Design the top course of an oval, sealed transformer tank. It joins the thin finned wall below to the rim that carries the cover. Heights are measured down from the cover's underside; the oval's end centres lie 243 mm either side of the middle.

- Finned wall: 1.5 mm sheet, 480 mm high, inside radius 142.5 mm, upper edge at 66 mm. It laps the outside of this part by 10 mm.
- Rim: a flat steel ring, 45 mm wide, inside radius 142.5 mm, from 7.5 to 12.5 mm.
- The cover must rest on the rim's own stop, never on this part.
- Four lashing hooks bear on the round ends, 57 mm down.
- Three porcelain roots, 67 mm across, hang inside at 102 mm behind the centre plane, 256 and 20 mm left and 216 mm right of the middle. They must not touch.
- Gas pressure: +27 to −31 kPa.
- Yearly need: 1,500.

Here the tank has no fins to stiffen it, and its flat sides are 486 mm long. I make the band from 4 mm S235, cut by laser, rolled to the oval and butt welded on the front straight.

Without the rim, the band could not bear even the pressure on itself. The round ends are of the same strip and turn with the flat sides, so from the middle of a side to the tip of an end the bending moment changes by 0.031 × (243²/2 + 243 × 140.5) = 1,974 N mm per mm of height. Even shared equally, that gives 6 × 987/4² = 370 MPa, far over the yield of 235. The band therefore relies on the rim, which is 5 × 45³/(74 × 4³) = 96 times as stiff that way and takes nearly all of this bending. Below the rim the band stands out 63.5 mm. There it carries its own pressure and, at its lower edge, the push of half the finned wall, 0.031 × 240 = 7.4 N/mm: 6 × (0.031 × 63.5²/2 + 7.4 × 63.5)/4² = 200 MPa, under the yield. At 3 mm it would be 355 MPa. More thickness would have to grow inward, since rim and finned wall both fit the outside at 142.5 mm radius. At 4 mm the nearest porcelain root is already only about 2 mm away.

The band is 74 mm high. Its lower edge gives the finned wall its 10 mm lap. Its upper edge stands 5.5 mm above the rim but stops 2 mm below the cover, so it cannot hold the cover off its stop. The hooks bear on this 4 mm steel, above the edge of the thin sheet.

The part in FreeCAD (millimetres):

```python
"""Upper band. z = 0 is its lower edge, 76 mm below the cover's underside, and z points up; the front is toward -y."""

import FreeCAD as App
import Part
from FreeCAD import Vector

END_X, BAND_R = 243, 142.5  # centres and outside radius of the round ends
UPPER_BAND_T = 4
UPPER_SEAM_X = 100
SEAM_W = 1.5
SEAM_DEPTH = 0.2
BELT_Z, BELT_H, LAP = 164, 480, 10
UPPER_BAND_Z = BELT_Z + BELT_H - LAP
COVER_Z = 710
BAND_DROP = 2
UPPER_BAND_H = COVER_Z - BAND_DROP - UPPER_BAND_Z


def slot(r):
    a, b = Vector(-END_X, -r, 0), Vector(END_X, -r, 0)
    c, d = Vector(END_X, r, 0), Vector(-END_X, r, 0)
    edges = [
        Part.LineSegment(a, b).toShape(),
        Part.Arc(b, Vector(END_X + r, 0, 0), c).toShape(),
        Part.LineSegment(c, d).toShape(),
        Part.Arc(d, Vector(-END_X - r, 0, 0), a).toShape(),
    ]
    return Part.Face(Part.Wire(edges))


def oval(outer, inner):
    return slot(outer).cut(slot(inner))


t = UPPER_BAND_T
height = UPPER_BAND_H
seam_x = UPPER_SEAM_X

band = oval(BAND_R, BAND_R - t).extrude(Vector(0, 0, height))
seam = Part.makeBox(SEAM_W, 2 * SEAM_DEPTH, height,
                    Vector(seam_x - SEAM_W / 2, -BAND_R - SEAM_DEPTH, 0))

result = band.cut(seam)
Part.show(result)
```
